On the end face of a drone's battery, a finger has to reach a small switch inside. The face is a wall 1 mm thick with a round hole of 6.1 mm, split across its middle so that the part can be laid in before the case is closed; the switch lies on the hole's axis, with its top 4.35 mm behind the outer face. The part must rest clear of the switch, spring back by itself, stay in place without further pieces and keep dust out, at 0 to 40 °C. The battery slides past the user's hand, so no more than 1.5 mm should stand out. One goes into each of 60,000 batteries a year.

A key that seals, springs back and holds itself calls for one soft piece, so I mould it in silicone.

A groove 0.8 mm wide, with a 6 mm neck, sits in the split wall. It is held by a head of 7.4 mm outside and a flange of 8 mm inside. Both are wider than the hole, which keeps the key in place. The groove runs from 0.1 to 0.9 mm behind the outer face, so that head and flange grip the wall with 0.2 mm of squeeze and keep dust out. The neck can't seal, as it is 0.1 mm thinner than the hole: with a groove of 1.15 mm, 0.15 mm wider than the wall, nothing would press on the wall and fine dust could creep round.

A stem runs down the middle to 4.05 mm behind the face, 0.3 mm short of the switch. The squeeze can lift head and stem by up to 0.1 mm, which makes this gap 0.4 mm at most. Round the stem the head is hollowed from behind, which leaves a web 0.5 mm thick. The web is the spring: it gives under a finger and lifts the stem again.

The head stands out by 0.9 mm, or 1.0 mm at most with that lift, and has a rounded edge. It is small and soft enough to be stripped out of the mould past its groove, so the tool needs no slides.

The model, in build123d:

```python
"""Pack button. A soft key: its groove grips the case's wall, and a thin web holds its stem 0.3 over the switch."""

import math
from build123d import *

PACK_WALL = 1.0
SQUEEZE = 0.1                   # head and flange each press on the wall by this much, to keep dust out


def sketch(points, at=0, on=Plane.XY):
    """A face from an outline with rounded corners."""
    corners, edges = [], []
    for i, p in enumerate(points):
        here, r = Vector(*p[:2], at), p[2] if len(p) > 2 else 0
        a, b = ((Vector(*points[k % len(points)][:2], at) - here).normalized() for k in (i - 1, i + 1))
        half = math.radians(a.get_angle(b)) / 2
        reach = r / math.tan(half)
        corners.append([here + a * reach, here + (a + b).normalized() * (r / math.sin(half) - r), here + b * reach] if r else [here])
    for corner, following in zip(corners, corners[1:] + corners[:1]):
        if len(corner) == 3:
            edges.append(Edge.make_three_point_arc(*corner))
        edges.append(Edge.make_line(corner[-1], following[0]))
    return Face(Wire(edges)).moved(on.location)


def spindle(profile, at=(0, 0), on=Plane.XY):
    """A solid of revolution from (diameter, height) points."""
    outline = [(0, profile[0][1]), *[(p[0] / 2, *p[1:]) for p in profile], (0, profile[-1][1])]
    return Solid.revolve(sketch(outline, 0, Plane.XZ), 360, Axis.Z).moved(on.location * Pos(at[0], at[1]))


with BuildPart() as button:
    add(spindle([(2.5, -4.05), (2.9, 0.4), (4.8, 0.4), (5, -2), (8, -2), (8, SQUEEZE - PACK_WALL), (6, SQUEEZE - PACK_WALL), (6, -SQUEEZE), (7.4, -SQUEEZE), (7.2, 0.9, 0.4)]))

result = button.part
```
